A hand-turned platform is locked at one angle by a pin that comes up from below. This part receives the pin.

- Datum: the pin's axis at the platform's underside, z up.
- The platform is 12 mm aluminium with a 22 mm bore right through, eased at its top edge. Nothing may stand out above or below.
- The pin is hardened steel, 9.97 mm across. Its last 6 mm narrow evenly to 8 mm. When locked, its tip is at z = 5.5.
- Air pushes the pin up with 100 N. When locked, its cylinder has 1 mm of stroke left. The axis is 42 mm from the platform's centre of rotation.
- The lock must leave no play between pin and platform, hold 20 N m, and let the pin draw out again without sticking.
- It locks after every panel. Twelve a year.

No play means that the pin must seat on a taper, so the bore copies its nose: 9.81 mm at the underside, narrowing to 7.51 mm at z = 7. The pin's full diameter cannot enter, and it seats with its tip at 5.5. That leaves 1.5 mm of taper ahead of the tip, but only 1 mm of it serves for wear: then the cylinder is at the end of its stroke, and the pin no longer seats. Above it the bore opens to 10.2 mm, which shortens the length to grind.

The taper leans 9.3° a side. Without any friction, 100 N holds 100 / tan 9.3° = 610 N sideways, or 26 N m at 42 mm. The angle is also steeper than the friction angle of oiled steel, about 6°, so the pin does not stick.

The bush is turned from O1, hardened to 58 HRC, then ground outside and in the taper. At 22.05 mm it presses into the 22 mm bore. It is as long as the platform is thick, and its lower edge is chamfered to start the press from above.

The part in build123d (millimetres):

```python
"""Lock bush."""

from build123d import *

UP = (0, 0, 1)
RIGHT = (1, 0, 0)
REAR = (0, 1, 0)
STANDING, HANGING = (Align.CENTER, Align.CENTER, Align.MIN), (Align.CENTER, Align.CENTER, Align.MAX)
LEAD_IN = 0.5
P = 50
FRONT_POST = 630
CASTOR_H = 115
CASTOR_PLATE_T = 10
BOTTOM = CASTOR_H + CASTOR_PLATE_T
TOP = BOTTOM + FRONT_POST
CAGE_PITCH_X = 150
LIFT_BEAM_Z = TOP - 100
CAGE_UPRIGHT = 525
CAGE_Z = LIFT_BEAM_Z - P / 2 - CAGE_UPRIGHT
CAGE_LEVELS = (25, 265, 412)
CAGE_SIDE = (CAGE_PITCH_X + P) / 2
CYLINDER_PLATE = (70, 346, 15)
GUIDE_PLATE = (CAGE_LEVELS[2] + P / 2, 80, 10)
STROKE, LIFT_DROP = 250, 45
CYL_BODY = 106 + STROKE
CYL_SHOULDER = 37
CYL_Z = CAGE_Z + P + CYLINDER_PLATE[2] + CYL_BODY
ROD_NUT_H = 8
COUPLING_FLANGE = (36, 10)
COUPLING_KEYWAY = 3
COUPLING_Z = CYL_Z + LIFT_DROP + CYL_SHOULDER + ROD_NUT_H
CARRIAGE = (61.4, 34, 28)
CROSS_Z = COUPLING_Z + COUPLING_FLANGE[1] - COUPLING_KEYWAY
BAR = (488, 60, 22)
BAR_X = CAGE_SIDE + GUIDE_PLATE[2] + CARRIAGE[2]
CROSSHEAD = (2 * (BAR_X + BAR[2]), 70, 16)
HOUSING = (60, 54, 66)
CAP_BOSS = (30.5, 20)
HOUSING_Z = CROSS_Z + CROSSHEAD[2]
CAP_Z = HOUSING_Z + HOUSING[2]
SPINDLE_NECK = (26, 15)
SPINDLE_FLANGE = (56, 8)
LOCK_TRAVEL = 9
LOCK_BODY = 45
LOCK_SHOULDER = 4.5
PIN_D = 9.97
PIN_L = 35
PIN_NOSE = (8, 6)
LOCK_Z = CAP_Z - CAP_BOSS[1] - LOCK_BODY
LOCK_ROD_END = LOCK_BODY + LOCK_SHOULDER + LOCK_TRAVEL
BUSH_D = 22.05
BUSH_RELIEF = (10.2, 5)
CUP_PLATE_T = 12
CUP_PLATE_Z = CAP_Z + SPINDLE_NECK[1] + SPINDLE_FLANGE[1]
PIN_ENTRY = LOCK_Z + LOCK_ROD_END + PIN_L - CUP_PLATE_Z
BUSH_TAPER = [(PIN_NOSE[0] + (PIN_D - PIN_NOSE[0]) * (PIN_ENTRY - z) / PIN_NOSE[1], z) for z in (0, CUP_PLATE_T - BUSH_RELIEF[1])]


def facing(point, way, along=None):
    """A place at a point, with its z along way."""
    return Plane(point, x_dir=along or (REAR if abs(way[0]) == 1 else RIGHT), z_dir=way).location


def on_top(z, points):
    return [facing((x, y, z), UP) for x, y in points]


def drill(places, d, depth):
    with Locations(*places):
        Cylinder(d / 2, depth, align=HANGING, mode=Mode.SUBTRACT)


(mouth, _), (throat, depth) = BUSH_TAPER
with BuildPart() as bush:
    Cylinder(BUSH_D / 2, CUP_PLATE_T, align=STANDING)
    chamfer(bush.edges().sort_by(Axis.Z)[0], LEAD_IN)
    Cone(mouth / 2, throat / 2, depth, align=STANDING, mode=Mode.SUBTRACT)
    drill(on_top(CUP_PLATE_T, [(0, 0)]), *BUSH_RELIEF)

result = bush.part
```
